- The soft layer between a patient's lower leg and the hard cuff of a walking exoskeleton.
- Datum: the leg's axis and the shell's lower edge; angles count from the side where the cuff is held.
- Shell: inner radius 60 mm, 124 mm high. Beyond 56° on each side it splits into an upper and a lower finger, each 34 mm high, which flex to let the leg in and end at 98°. An elastic strap keeper round each of the two front fingers lies 1 mm thick on its inside and over its edges, from 78° to 94°.
- Rivet heads stand 2.5 mm inward from the shell at ±26° and ±46°, at heights 18 and 106 mm.
- Force: 167 N fore and aft at every step, 327 N at peaks.
- The shell's upper and lower edges must not touch the leg.
- Worn over thin clothing or skin, with sweat.
- 60 a year.

Foam 6 mm thick covers the 2.5 mm rivet heads and leaves 3.5 mm over them. I cut it flat from sheet and form it warm to the shell's 60 mm radius, so that it lies in the curve without creases.

It is 162 mm high: 22 mm longer than the shell at the bottom and 16 mm at the top. All round the shell, the leg then rolls onto foam, not onto a hard edge. Corners of 18 mm radius keep the free ends from curling.

Round the leg it reaches 102° each way, 4 mm past the fingers' tips. From 59° outward a 20 mm gap parts it into two tongues, which follow the shell's fingers as they flex.

Tongues that end at 76°, 30° past the last rivets, stop 22° short of the fingers' tips. They leave the last 23 mm of each finger with no foam at its upper and lower edges, just where the leg is pushed, and those edges can touch it. The rear fingers are then quite bare there; the front ones have only the keepers' 1 mm of elastic over part of that length. At 102° the foam covers these edges to the tips. On the front fingers it lies over the keepers, which press 1 mm into it and leave 5 mm.

Foam beyond the shell's edges and between its fingers has nothing behind it and carries little. On one side the leg bears on roughly 5,550 mm² of pad that the shell backs, seen in the direction of the push. At 167 N that is about 30 kPa, and at the peaks of 327 N about 59 kPa.

CAD program (FreeCAD, mm):

```python
"""Shank cuff pad."""

import math
import FreeCAD as App
import Part
from FreeCAD import Vector

CUFF_PAD_T = 6
CUFFS = {"shank": dict(radius=60, height=124, notch=56, pad=(-22, 140), pad_tip=102, pad_gap=20)}


def sector(r0, r1, z0, z1, a0, a1):
    """A part of a ring about Z, between two angles from +X."""
    points = [Vector(r0, 0, z0), Vector(r1, 0, z0), Vector(r1, 0, z1), Vector(r0, 0, z1)]
    profile = Part.Face(Part.makePolygon(points + points[:1]))
    profile.rotate(Vector(0, 0, 0), Vector(0, 0, 1), a0)
    return profile.revolve(Vector(0, 0, 0), Vector(0, 0, 1), a1 - a0)


def radial_edges(part, angle):
    return [e for e in part.Edges if isinstance(e.Curve, Part.Line) and abs(e.tangentAt(e.FirstParameter).z) < 0.01
            and abs(math.degrees(math.atan2(e.CenterOfMass.y, e.CenterOfMass.x))) > angle]


c = CUFFS["shank"]

r, middle = c["radius"], c["height"] / 2
part = sector(r - CUFF_PAD_T, r, *c["pad"], -c["pad_tip"], c["pad_tip"])
part = part.makeFillet(18, radial_edges(part, 1))
part = part.cut(sector(r - 8, r + 1, middle - c["pad_gap"] / 2, middle + c["pad_gap"] / 2, c["notch"] + 3, 357 - c["notch"]))
part = part.makeFillet(7, [e for e in radial_edges(part, 1) if abs(e.CenterOfMass.z - middle) < c["pad_gap"]])

result = part
Part.show(result)
```
